In a wheel drive, a small motor turns the cam of a strain wave gear. The motor's shaft is too thin for the cam's bore, and this part joins them. Distances are from the motor's mounting face.

- Motor shaft: 8 mm diameter, ends at 14 mm, with a flat 0.5 mm deep from 3 mm to the end.
- Motor's centring boss: 25 mm diameter, up to 2 mm. A fixed plate with a 25 mm bore surrounds the shaft up to 7.5 mm.
- Cam: bore 20 H7, lying between 11.5 and 16 mm. It must not creep along the axis.
- Screw heads of the gear turn from 17 mm onwards.
- Torque 0.26 N m, 0.52 N m for short peaks, at 3800 rpm.
- The motor's bearings must never take a pressing force.
- The motor must come off the cam again for service.

Twenty a year.

Two joints are needed: a permanent one to the cam and a removable one to the motor. I turn a sleeve from C45, 13 mm long, reaching from 3 to 16 mm. That leaves 1 mm to the motor's boss and 1 mm to the turning screw heads.

The front 4.5 mm is ground to 20.04 mm, a press fit in the cam. Behind it a 22 mm shoulder stops the cam at 11.5 mm and still clears the plate's bore by 1.5 mm all round. The cam is pressed on while the sleeve is on its own, so the motor's bearings feel nothing.

The 8.02 mm bore then slides over the shaft, and one M3 set screw bears on the flat. At the 4 mm shaft radius the peak torque is only 130 N. The screw sits 9.4 mm from the motor's face, in the 4 mm gap between plate and cam, where a key can reach it from the side. The sleeve is blackened against rust.

The part in OpenSCAD (millimetres):

```openscad
// Cam adapter. Joins the motor's shaft to the wave generator; z = 0 is its front.

$fn = 96;

LEAD = 0.4;  // lead-in chamfer
EDGE = 0.3;  // chamfer of the other edges
FLAT_SHAFT = 8;
CAM_BORE = 20;
ADAPTER_D = 20.04;
ADAPTER_L = 13;
SET_SCREW_Z = -6.6;  // the key reaches the set screw between cam and motor plate
SET_SCREW_D = 3;
SPLINE_W = 5;
eps = 0.01;

seat = -SPLINE_W + 0.5;
bore_r = (FLAT_SHAFT + 0.02) / 2;
cam_r = ADAPTER_D / 2;
flange_r = CAM_BORE / 2 + 1;

// A turned piece's half section through (radius, z)
module half_section() {
    polygon([
        [bore_r + EDGE, 0],
        [cam_r - LEAD, 0],
        [cam_r, -LEAD],
        [cam_r, seat],
        [flange_r, seat],
        [flange_r, -ADAPTER_L + EDGE],
        [flange_r - EDGE, -ADAPTER_L],
        [bore_r + EDGE, -ADAPTER_L],
        [bore_r, -ADAPTER_L + EDGE],
        [bore_r, -EDGE]
    ]);
}

module adapter() {
    difference() {
        rotate_extrude() half_section();

        // set screw, through one wall into the bore
        translate([flange_r + eps, 0, SET_SCREW_Z])
            rotate([0, -90, 0])
                cylinder(d = SET_SCREW_D, h = CAM_BORE / 2 + eps);
    }
}

adapter();
```
